On each side of a mobile robot a rocking arm carries a drive wheel, and the chassis rests on the arm's pivot. This piece joins pivot to base plate. Datum: the pivot axis, 90 mm above the plate.

- Arm: 28 mm wide, 30 mm over its bush flanges, underside 48 mm above the plate; it swings -3.7 to +3 degrees.
- Pivot: a 16 mm shoulder screw with a 60 mm grip.
- Plate: four 6.6 mm holes, 42 mm across by 26 mm along, centred 8.5 mm behind the axis. Two 4 mm dowels stand 5 mm proud on the same centre, 24 mm to each side; their distance may be 0.1 mm out.
- The plate ends 14 mm ahead of the axis.
- Loads at the pivot: 400 N down, 400 N sideways in a turn, 18 N m of roll. The side load comes in where the tyre meets the floor, 90 mm ahead of the axis and 130 mm below it, and so adds 36 N m of yaw and up to 52 N m of roll.
- The wheel's toe must return after removal. 400 a year.

The wheel's direction depends on this piece, so stiffness and location matter more than strength. It is milled from 6061 flat bar, 65 x 45 x 106 mm, and both cheeks are reamed for the 16 mm screw in one pass.

The slot is 30.2 mm wide, which leaves the bush flanges 0.2 mm of play. The 60 mm grip then makes each cheek 14.9 mm thick. A 400 N side load, 58 mm above the slot's floor, can fall on one cheek alone, since the nut seats on the screw's shoulder and need not tie in the other; it bends that cheek to 14 MPa. The yaw puts 36 N m / 45 mm = 800 N fore and aft on each cheek, another 9 MPa, and the roll only adds (18 + 52) N m / 45 mm = 1560 N of push and pull along them, 2 MPa. Together that is about a tenth of the yield strength of 6061-T6. That floor is 32 mm high, 16 mm clear of the arm.

The front face stops at the plate's edge, 14 mm ahead of the axis, with 6 mm of metal before the bore. Underneath are four M6 threads, a 4.03 mm hole for one dowel and a slot 4.05 mm wide for the other. The slot takes up the error in the dowels' distance, while its flanks still fix the angle.

The model, in build123d:

```python
"""Pivot fork. The origin is the middle of its underside, which stands on the plate; the front is -y, and the pivot axis lies at y = -8.5, z = 90.
PIVOT_Y counts from the wheel's axle, BASE_Z and PIVOT_Z from the floor."""

import math
from build123d import *

PITCH = {3: 0.5, 4: 0.7, 5: 0.8, 6: 1, 8: 1.25, 12: 1.75}
LEAD_IN = 0.5
BASE_Z = 32
BASE_T = 8
BASE_TOP = BASE_Z + BASE_T
ROCKER_WIDE = 28
PIVOT_Y = 90
PIVOT_Z = 130
PIVOT_D = 16
PIVOT_LONG = 60
BUSH_FLANGE = (24, 1)
FORK, FORK_FRONT, FORK_FLOOR, FORK_PLAY = (65, 45, 106), 14, 32, 0.2  # wide, long, high; its front face before the pivot; its slot's floor
FORK_SLOT = ROCKER_WIDE + 2 * BUSH_FLANGE[1] + FORK_PLAY
FORK_Y = PIVOT_Y - FORK_FRONT + FORK[1] / 2
FORK_SCREWS, FORK_THREAD, FORK_DOWEL_X, FORK_DOWEL_DEEP = (42, 26), 14, 24, 5  # the dowels set the wheel's toe
DOWEL = (4, 10)
DOWEL_FREE = 4.03
DOWEL_SLOT = (5.5, 4.05)  # the second dowel of a pair sits in a slot along the line to the first, so their distance is free


def grid(a, b):
    """The four corners of a hole pattern a by b."""
    return [(x * a / 2, y * b / 2) for y in (-1, 1) for x in (-1, 1)]


FORK_DOWELS = [(-FORK_DOWEL_X, 0), (FORK_DOWEL_X, 0)]
BELOW, ABOVE = (Align.CENTER, Align.CENTER, Align.MAX), (Align.CENTER, Align.CENTER, Align.MIN)


def facing(origin, way):
    """A place whose z points that way."""
    return Plane(origin, z_dir=way).location


def drilled(places, d, deep, mode=Mode.SUBTRACT):
    """Holes of a set depth below each place."""
    with Locations(*places):
        Cylinder(d / 2, deep, align=BELOW, mode=mode)


def tapped(places, d, deep):
    """Blind threads: the tap drill runs three pitches on."""
    drilled(places, d, deep)
    drilled(places, d - PITCH[d], deep + 3 * PITCH[d])


def beneath(places, z):
    return [facing((x, y, z), (0, 0, -1)) for x, y in places]


def dowel_slot(pair):
    """At the second of two dowels, along the line between them."""
    (x, y), (u, v) = pair
    with BuildSketch() as sketch:
        with Locations((u, v)):
            SlotOverall(*DOWEL_SLOT, rotation=math.degrees(math.atan2(v - y, u - x)))
    return sketch.sketch


wide, long, high = FORK
with BuildPart() as fork:
    Box(wide, long, FORK_FLOOR, align=ABOVE)
    Box(PIVOT_LONG, long, high, align=ABOVE)
    with Locations((0, 0, FORK_FLOOR)):
        Box(FORK_SLOT, long, high, align=ABOVE, mode=Mode.SUBTRACT)
    chamfer(fork.edges().filter_by(Axis.Y).group_by(Axis.Z)[-1], 1)
    drilled([facing((wide / 2, PIVOT_Y - FORK_Y, PIVOT_Z - BASE_TOP), (1, 0, 0))], PIVOT_D, wide)
    chamfer(fork.edges().filter_by(lambda e: e.is_closed).sort_by(Axis.X)[-1], LEAD_IN)
    tapped(beneath(grid(*FORK_SCREWS), 0), 6, FORK_THREAD)
    drilled(beneath(FORK_DOWELS[:1], 0), DOWEL_FREE, FORK_DOWEL_DEEP + 2)
    extrude(dowel_slot(FORK_DOWELS), FORK_DOWEL_DEEP + 2, mode=Mode.SUBTRACT)
    drilled(beneath(FORK_DOWELS, 0), DOWEL[0] - 0.2, FORK_DOWEL_DEEP + 4)

result = fork.part
```
